Between two link plates 6 mm apart, this piece carries the pivot on which a finger's cuff swings sideways; 80 are needed a year. From the plates' lower pivot, with x toward the fingertip and y up, a 2 mm pin at (7, −2) and M1.6 screws at (7, −6.5) hold it, and its flat underside lies at y −9.1, where a vertical M3 shoulder screw enters at x 0 and a 2 mm stop pin at x −6.3. The screw's end is 5 mm long, and its first 1 mm is a relief without thread. A bar end of radius 3.5 with 7.5 mm bush flanges turns about the pivot right above, and the servo tilts the cuff with 0.3 N m.

The block has to put an M3 thread right under a moving bar end, with 5.35 mm from the sole up to the bush flange. Printed nylon would not hold so short a thread under a tilting load, so I mill it from 6061-T6, 6 mm thick to fill the gap between the plates.

The outline follows the neighbours: a flat sole about 16 mm long, a lug that rises round the cross pin, and a hollow of radius 5.4 that passes round the bar end. The M3 screw engages about 3.8 mm of thread, with 1.5 mm of wall on each side. The hollow's centre lies at x −0.9, which leaves 0.3 mm to the bush flange. With the centre at x −1.3 the hollow would miss the flange by only about 0.02 mm, less than the 0.05 mm that a milled contour may be out, and some blocks would rub on it; the 0.4 mm toward the fingertip costs less than 0.1 mm of thread. This contour must be checked on the first set.

The cross pin locates the block, and the clamping of the M1.6 screws has to keep it from turning about that pin. The outline and cross holes are made from one side; the two sole holes are then drilled square to it in a jig.

The part in OpenSCAD (millimetres):

```openscad
// Swivel block. Sits between the front plates, and carries the swivel's screw and stop pin in its sole.

$fn = 96;

ROCKER = 33;
FRONT_ROW = 7;
FRONT_PINS = [26.5, 31, 41, 45];   // screw, two pins and screw along the front plate's edge, from the knuckle
FRONT_SCREW = 1.6;
GAP = 6;
EDGE = 0.4;
PIN_HOLE = 2;
CARRIER_TOP = 23.4;
SPREAD_PIN = 6.3;
FOOT_T = 4.7;
SWIVEL_FLANGE = [10, 0.5];
SWIVEL_THREAD = [3, 0.5, 5];
FOOT_Z = CARRIER_TOP + SWIVEL_FLANGE[1];
ARC_STEPS = 36;
eps = 0.01;

function wrap(a) = ((a % 360) + 360) % 360;

// Direction of the tangent from one circle to the next
function tangent(c0, c1) =
    atan2(c1[1] - c0[1], c1[0] - c0[0])
    - asin((c1[2] - c0[2]) / norm([c1[0] - c0[0], c1[1] - c0[1]]));

// The outline of a string laid anticlockwise round circles [x, y, r],
// which lie to the left of the way, or to the right if r is negative.
function round_circles(circles) =
    let (n = len(circles))
    [for (i = [0 : n - 1])
        let (c = circles[i],
             a = tangent(circles[(i + n - 1) % n], c),
             after = tangent(c, circles[(i + 1) % n]),
             turn = c[2] > 0 ? wrap(after - a) : -wrap(a - after))
        for (k = [0 : ARC_STEPS])
            let (b = a + turn * k / ARC_STEPS)
            [c[0] + c[2] * sin(b), c[1] - c[2] * cos(b)]];

function inset(circles, d) = [for (c = circles) [c[0], c[1], c[2] - d]];

function at_height(points, z) = [for (p = points) [p[0], p[1], z]];

module hole(at, d, depth) {
    translate(at) rotate([-90, 0, 0])
        translate([0, 0, -eps]) cylinder(d = d, h = depth + eps);
}

FRONT_EDGE = [for (u = FRONT_PINS) [FRONT_ROW, u - ROCKER]];
SCREW = FRONT_EDGE[0];
DOWEL = FRONT_EDGE[1];
FOOT = FOOT_Z - ROCKER;            // the swivel block's sole, from the front plate's lower pivot
SWIVEL_BLOCK = [
    [-7.4, FOOT + 1, 1],
    [8.7, FOOT + 1, 1],
    [DOWEL[0], DOWEL[1], 2.7],
    [-0.9, FOOT + FOOT_T + 5.4, -5.4],   // the hollow clears the turning bush flange by 0.3
    [-7.4, FOOT + FOOT_T - 0.8, 1]
];
SWIVEL_HOLES = [
    [DOWEL[0], DOWEL[1], PIN_HOLE],
    [SCREW[0], SCREW[1], FRONT_SCREW]
];

// The outline, extruded both ways from its middle plane and chamfered on both faces
module chamfered_plate(circles, thickness) {
    outer = round_circles(circles);
    inner = round_circles(inset(circles, EDGE));
    n = len(outer);
    polyhedron(
        points = concat(
            at_height(inner, -thickness / 2),
            at_height(outer, -thickness / 2 + EDGE),
            at_height(outer, thickness / 2 - EDGE),
            at_height(inner, thickness / 2)),
        faces = concat(
            [[for (i = [0 : n - 1]) i]],
            [for (k = [0 : 2], i = [0 : n - 1])
                let (j = (i + 1) % n, low = k * n, high = low + n)
                for (triangle = [[low + i, high + i, high + j],
                                 [low + i, high + j, low + j]])
                    triangle],
            [[for (i = [n - 1 : -1 : 0]) 3 * n + i]]),
        convexity = 4);
}

// The plate with its cross holes
module link(circles, holes, thickness) {
    difference() {
        chamfered_plate(circles, thickness);
        for (h = holes)
            translate([h[0], h[1], 0])
                cylinder(d = h[2], h = thickness + 2 * eps, center = true);
    }
}

difference() {
    link(SWIVEL_BLOCK, SWIVEL_HOLES, GAP);
    for (h = [[0, SWIVEL_THREAD[0]], [-SPREAD_PIN, PIN_HOLE]])
        hole([h[0], FOOT, 0], h[1], FOOT_T + 1.5);
}
```
